One contact in each coil plug joins the coil's earth blade to the earth wire of the installer's cable. Measured up from the plug's mating face, the blade is 0.8 mm thick and reaches 11.3 mm; the contact stands square to it in a groove of a nylon carrier, 4.3 mm long and 0.9 mm wide at its floor, 1.5 mm up, and 4.55 mm long at the shelf, 13.4 mm up, where a narrower groove runs on to 4.67 mm from the blade's middle, toward the plug's centre. On that shelf a terminal cage with a 2.8 mm wide window, 5.2 mm high and centred 0.7 mm inward of the blade, clamps the wire with an M2.5 screw, and a lamp board on mains voltage lies at 19 mm, with a notch over the cage, 6.4 mm wide, that runs outward from 2.4 mm inward of the blade's middle; the plug is pulled off at each coil change, and 100,000 contacts are needed a year.

Gripping a blade takes a spring, and carrying earth current takes a good conductor. Brass C260 does both. The contact is stamped flat from 0.8 mm strip, with no bends, and tinned.

Its fork has two legs, 1 mm wide, with noses 0.65 mm apart. The 0.8 mm blade spreads each by 0.075 mm. That takes 3 × 110,000 × 0.067 × 0.075 / 8.6³ = 2.6 N a leg. The fork is 4 mm wide, so the groove leaves 0.15 mm on each side for this movement. Its root lies at 11.8 mm, 0.5 mm beyond the blade's tip.

Above the root, a band 1.6 mm high holds the contact in the nylon. A tooth at one end bites 0.04 mm into the groove, and the other end is a press fit.

A tongue of 2.6 mm fits the cage's window and takes the clamp screw. The short tag beside it ends at 14.5 mm, well below the live lamp board. The tongue and the cage, though, rise to 18.6 mm, only 0.4 mm below the board's underside, and the tongue stands 0.4 mm from the edge of the board's notch. The clamp screw's head, 5 mm across, lies under the board too and rises to 18.5 mm. Before the plug is made, the board's tracks must be laid so that live copper keeps 3 mm of air from all three. The underside has no room for that: a track from one live tag to the other must pass between the notch and the cut-out for the plug's centre post, and there the board ends 2.6 mm from the cage. So the tracks go on the upper face, at least 1.6 mm from the notch: with 0.4 mm below the board and its thickness of 1 mm, that makes 3 mm.

The model, in FreeCAD:

```python
"""Earth contact."""

import FreeCAD as App
import Part
from FreeCAD import Vector
from math import radians, sin, tan

DRAFT = 0.6  # of moulded walls
SLOPE = 2 * tan(radians(DRAFT))  # what a drafted width loses in a millimetre
FACE_T = 1.5
CONTACT_T, FORK_W, FORK_NOSE, FORK_ROOT, FORK_GAP, FORK_SLOT, FORK_ROOM = 0.8, 4, 3.2, 11.8, 0.65, 2, 0.15
SHOULDER_Z = 13.4
TONGUE_W = 2.6
TAG_W = 1.2
EARTH_TAG_TOP = 14.5
TERMINAL_IN, TAG_IN = 0.7, 4.1  # from the blade toward the centre screw
CAGE_H = 5.2


def cornered(corners):
    """A flat outline from (x, y, corner radius) points."""
    points = [Vector(x, y, 0) for x, y, r in corners]
    bends = []
    for i, (x, y, r) in enumerate(corners):
        p = points[i]
        if not r:
            bends.append((p, p, p))
            continue
        back = (points[i - 1] - p).normalize()
        ahead = (points[(i + 1) % len(points)] - p).normalize()
        half = back.getAngle(ahead) / 2
        start = p + back * (r / tan(half))
        middle = p + (back + ahead).normalize() * (r / sin(half) - r)
        end = p + ahead * (r / tan(half))
        bends.append((start, middle, end))
    edges = []
    last = bends[-1][2]
    for (x, y, r), (start, middle, end) in zip(corners, bends):
        edges.append(Part.LineSegment(last, start).toShape())
        if r:
            edges.append(Part.Arc(start, middle, end).toShape())
        last = end
    return Part.Face(Part.Wire(edges))


def mirrored(right):
    """The corners of an outline that is symmetric about y, from those of its right half."""
    return right + [(-x, y, r) for x, y, r in reversed(right)]


def contact_outline(tag_top):
    """A fork that grips the blade, a tongue for the terminal's cage and a short tag that stays clear of the lamp board."""
    leg = [(FORK_SLOT / 2, FORK_ROOT, 0.5), (FORK_SLOT / 2, FORK_NOSE + 1.5, 0), (FORK_GAP / 2, FORK_NOSE + 0.3, 0),
           (FORK_GAP / 2, FORK_NOSE - 0.3, 0), (FORK_SLOT / 2, FACE_T, 0), (FORK_W / 2, FACE_T, 0.4), (FORK_W / 2, FORK_ROOT, 0)]
    tooth = FORK_W / 2 + FORK_ROOM + SLOPE * (SHOULDER_Z - FACE_T) / 2 + 0.04  # it bites into the groove's end
    outline = mirrored(leg[::-1])[::-1] + [(tooth, FORK_ROOT + 0.8, 0), (tooth, SHOULDER_Z, 0)]
    for x, width, top in [(-TERMINAL_IN, TONGUE_W, SHOULDER_Z + CAGE_H), (-TAG_IN, TAG_W, tag_top)]:
        outline += [(x + width / 2, SHOULDER_Z, 0), (x + width / 2, top, 0.4), (x - width / 2, top, 0.4), (x - width / 2, SHOULDER_Z, 0)]
    return outline[:-1] + [(-TAG_IN - TAG_W / 2, FORK_ROOT, 0.4)]


tag_top = EARTH_TAG_TOP

contact = cornered(contact_outline(tag_top)).extrude(Vector(0, 0, CONTACT_T))
contact.translate(Vector(0, 0, -CONTACT_T / 2))
contact.rotate(Vector(0, 0, 0), Vector(1, 0, 0), 90)

result = contact
Part.show(result)
```
